This is the top deck of a research quadcopter's centre frame; we need two a year, cheaply. From the centre, nose toward -y, it closes four diagonal booms' clamps at radii 55 and 95 mm (M3 bolts 15 mm either side of each boom), a camera clamp (M3 at ±15, -79) and four M3 pillars at (±78, ±43). Leg cheeks screw up to it at (±57, ±18) and (±76, ±18), and in a hard landing push up with 440 N at each side edge, x = ±83.

On top it carries four rubber dampers with 6 mm necks at (±48, -12) and (±48, 42), and M3 standoffs at (±10, -70), (±30, -70), (±38, -30), (±34, 55) and (±34, 73). A mast foot at (-81, 10) has three M3 screws on a 20 mm radius, one pointing to -x. Leads must pass between deck and frame, and the underside can't be reached once closed.

Everything here is flat and two are made a year, so I route the plate from phenolic laminate sheet, which needs no tooling and costs less than carbon.

It is 3 mm thick because it takes the landing load as well as the booms. The side edges, where each leg pushes with 440 N, are the place to load-test first.

The outline is about 180 mm across. It reaches 103 mm out along each boom, past the outer clamp, and draws in to 84 mm from the centre at the sides. A lug runs out to x = -107 and leaves 6 mm of plate beyond the centre of the mast's outermost screw.

Standoffs and mast screws need threads, but 3 mm of laminate holds a poor one and nobody can put a spanner underneath. Those thirteen holes are 4.2 mm, for press-in M3 nuts fitted before the deck closes. Clamp, pillar and leg screws pass 3.2 mm holes. Rounded openings let the leads through.

The part in FreeCAD (millimetres):

```python
"""Upper plate."""

import math
import FreeCAD as App
import Part
from FreeCAD import Vector

BOOM_ANGLES = (-45, -135, 135, 45)  # front left, front right, rear right, rear left
PLATE_T = 2
FRAME_T = 3
M3_CLEAR = 3.2
CLAMP_H = 34
BOLT_PITCH = 30
ROOT_CLAMPS = (55, 95)
PLATE_WAIST, PLATE_HORN = 84, (90, 62)
HORN_SLOT_AT, HORN_SLOT = (43.5, 79.5), (13, 4)
PILLAR_AT = (78, 43)
HIP_SCREW_XS = (57, 76)
CLINCH_HOLE = 4.2  # press-in nuts
LOOM_AT = (8, 40)
STACK_Y = 64
STACK_HOLES = (68, 18)
DAMPER_X = 48
DAMPER_YS = (-12, 42)
DAMPER_NECK = 6
COMPUTER_Y = -50
COMPUTER_POSTS = ((-30, -20), (30, -20), (-38, 20), (38, 20), (-10, -20), (10, -20))  # the first four take screws
CAMERA_Y = -79
MAST_AT = (-81, 10)
MAST_SCREW_R = 20
MAST_LUG = 34


def grid(dx, dy, y=0):
    return [(sx * dx / 2, y + sy * dy / 2) for sy in (-1, 1) for sx in (-1, 1)]


def polar(r, angle, across=0):
    a = math.radians(angle)
    return (r * math.cos(a) - across * math.sin(a), r * math.sin(a) + across * math.cos(a))


ROOT_BOLTS = [polar(r, a, s * BOLT_PITCH / 2) for a in BOOM_ANGLES for r in ROOT_CLAMPS for s in (-1, 1)]
CAMERA_BOLTS = [(s * BOLT_PITCH / 2, CAMERA_Y) for s in (-1, 1)]
PILLARS = grid(2 * PILLAR_AT[0], 2 * PILLAR_AT[1])
HIP_HOLES = [p for x in HIP_SCREW_XS for p in grid(2 * x, CLAMP_H + PLATE_T)]
DAMPERS = [(s * DAMPER_X, y) for y in DAMPER_YS for s in (-1, 1)]
DECK_POSTS = [(x, COMPUTER_Y + y) for x, y in COMPUTER_POSTS] + grid(*STACK_HOLES, STACK_Y)
MAST_SCREWS = [polar(MAST_SCREW_R, a) for a in (60, 180, 300)]
MAST_HOLES = [(MAST_AT[0] + x, MAST_AT[1] + y) for x, y in MAST_SCREWS]


def prism(points):
    corners = [Vector(x, y, 0) for x, y in points]
    return Part.Face(Part.makePolygon(corners + corners[:1])).extrude(Vector(0, 0, FRAME_T))


def upright_edges(shape):
    return [e for e in shape.Edges if e.BoundBox.ZLength > 1]


# Cutters stand 1 mm proud of both faces of the plate
def holes(radius, places):
    return [Part.makeCylinder(radius, FRAME_T + 2, Vector(x, y, -1)) for x, y in places]


def windows(length, width, radius, places):
    cutters = []
    for x, y in places:
        box = Part.makeBox(length, width, FRAME_T + 2, Vector(x - length / 2, y - width / 2, -1))
        cutters.append(box.makeFillet(radius, upright_edges(box)))
    return cutters


def slots(length, width, places):
    r = width / 2
    a = length / 2 - r
    cutters = []
    for x, y in places:
        p1, p2 = Vector(x - a, y - r, -1), Vector(x + a, y - r, -1)
        p3, p4 = Vector(x + a, y + r, -1), Vector(x - a, y + r, -1)
        wire = Part.Wire([
            Part.LineSegment(p1, p2).toShape(),
            Part.Arc(p2, Vector(x + a + r, y, -1), p3).toShape(),
            Part.LineSegment(p3, p4).toShape(),
            Part.Arc(p4, Vector(x - a - r, y, -1), p1).toShape(),
        ])
        cutters.append(Part.Face(wire).extrude(Vector(0, 0, FRAME_T + 2)))
    return cutters


def centre_outline():
    """A square with a waist in each side and two horns over each boom."""
    hx, hy = PLATE_HORN
    quarter = [(PLATE_WAIST, -34), (PLATE_WAIST, 34), (hx, 50), (hx, hy + 2), (hx - 8, hy + 2), (hy + 2, hx - 8), (hy + 2, hx), (50, hx)]
    outline = prism([polar(x, a, y) for a in (0, 90, 180, 270) for x, y in quarter])
    outline = outline.makeFillet(3, upright_edges(outline))
    cutters = slots(*HORN_SLOT, grid(2 * HORN_SLOT_AT[0], 2 * HORN_SLOT_AT[1]))
    cutters += holes(M3_CLEAR / 2, ROOT_BOLTS + CAMERA_BOLTS + PILLARS)
    cutters += windows(9, 12, 3, grid(44, 0)[:2])  # sonar leads
    return outline.cut(cutters)


mx, my = MAST_AT
lug_x = mx - MAST_SCREW_R - 6
lug = prism([(mx, my + MAST_LUG), (lug_x, my + 9), (lug_x, my - 9), (mx, my - MAST_LUG)])  # lug under the mast
plate = centre_outline().fuse(lug).removeSplitter()

# The lug's two outer corners and the two where it meets the plate's side
lug_edges = [
    e for e in upright_edges(plate)
    if e.CenterOfMass.x < 1 - PLATE_WAIST and abs(e.CenterOfMass.y - my) < MAST_LUG
]
plate = plate.makeFillet(6, lug_edges)

cutters = slots(50, 8, [(0, LOOM_AT[1])])  # autopilot and aerial leads
cutters += windows(26, 20, 4, [(0, -46)])  # computer leads
cutters += holes(13, [(0, 0)])
cutters += windows(14, 9, 3, [(68, -7), (68, 9)])
cutters += holes(DAMPER_NECK / 2, DAMPERS)
cutters += holes(M3_CLEAR / 2, HIP_HOLES)
cutters += holes(CLINCH_HOLE / 2, DECK_POSTS + MAST_HOLES)

result = plate.cut(cutters)
Part.show(result)
```
